Under the battery of a tracked carrier the thin steel floor needs stiffening, and the pack must stand clear of it, because stones dent the belly. Two ribs across the hull do both; at 40 vehicles a year that makes 80.

Measured from the middle of the rib at floor level, x along the vehicle, y across:

- The floor is flat 1.5 mm steel, and the side walls stand 361 mm apart. The rib is welded to both.
- The battery's tray rests on top, and is held by two M5 weld screws at x = 11, y = ±35. They are put in from below before the rib is welded down.
- The pack weighs 6 kg and is shared by both ribs; jolts reach 5 g, so one rib carries 150 N.
- Rib height may not exceed 30 mm, or the pack comes too near the lid.
- Water that gets in must be able to pass, and no closed space may remain during welding and coating.

A channel standing on its legs gives a flat seat on top and two weld lines below from a single strip. I take 1.5 mm S235, like the floor, laser-cut and bent twice.

It is 44 mm wide and 20 mm high, so a dent of up to 20 mm stays clear of the tray. The length is 361 mm, from wall to wall.

A round notch of 5 mm radius in the middle of each leg drains and vents the space under the rib. That is also its weakest section. Taken as a free beam, without the floor's help, 150 N x 361 / 4 = 13.5 N m over 179 mm3 gives 75 MPa, well under the 235 MPa yield.

Two 5 mm holes at x = 11 centre the weld screws, whose heads lie under the top. The screws are off the middle, so the second rib, which is the same piece, is turned round to face the other way.

CAD program (build123d, mm):

```python
"""Floor rib. A channel that stands on its legs from wall to wall, with the battery's studs on its +x side."""

from build123d import *

SIDES = (-1, 1)  # right, left
HULL_W = 364
HULL_T, HULL_R = 1.5, 1.5  # sheet and inside bend radius
BATTERY = (150, 260, 95)
RIB_W, RIB_H, RIB_X, RIB_NOTCH = 44, 20, 80, 10  # two ribs stiffen the belly and hold the pack clear of it
STRAP_X = BATTERY[0] / 2 + 0.5 + HULL_T
STRAP_STUDS = [(k * (STRAP_X + 14), s * 35) for k in SIDES for s in SIDES]


def folded(points, t, r):
    """Section of a sheet whose outer face follows the points, with the metal on their left."""
    ways = [(Vector(b) - Vector(a)).normalized() for a, b in zip(points, points[1:])]
    lefts = [Vector(-w.Y, w.X) for w in ways]
    inner = [Vector(p) + (a + b) * t / (1 + a.dot(b)) for p, a, b in zip(points, lefts[:1] + lefts, lefts + lefts[-1:])]
    with BuildSketch(mode=Mode.PRIVATE) as section:
        with BuildLine():
            Polyline(*points, *inner[::-1], close=True)
        make_face()
        for a, b, p, q in zip(ways, ways[1:], points[1:], inner[1:]):
            for corner, radius in zip((Vector(p), q), (r + t, r) if a.cross(b).Z > 0 else (r, r + t)):
                fillet(section.vertices().sort_by_distance(corner)[0], radius)
    return section.sketch


section = folded([(RIB_W / 2, 0), (RIB_W / 2, RIB_H), (-RIB_W / 2, RIB_H), (-RIB_W / 2, 0)], HULL_T, HULL_R)
with BuildPart() as rib:
    with BuildSketch(Plane.XZ):
        add(section)
    extrude(amount=HULL_W / 2 - HULL_T, both=True)
    with Locations(*[(x - RIB_X, y, RIB_H) for x, y in STRAP_STUDS if x > 0]):
        Hole(5 / 2, HULL_T)
    Cylinder(RIB_NOTCH / 2, RIB_W, rotation=(0, 90, 0), mode=Mode.SUBTRACT)  # vent and drain

result = rib.part
```
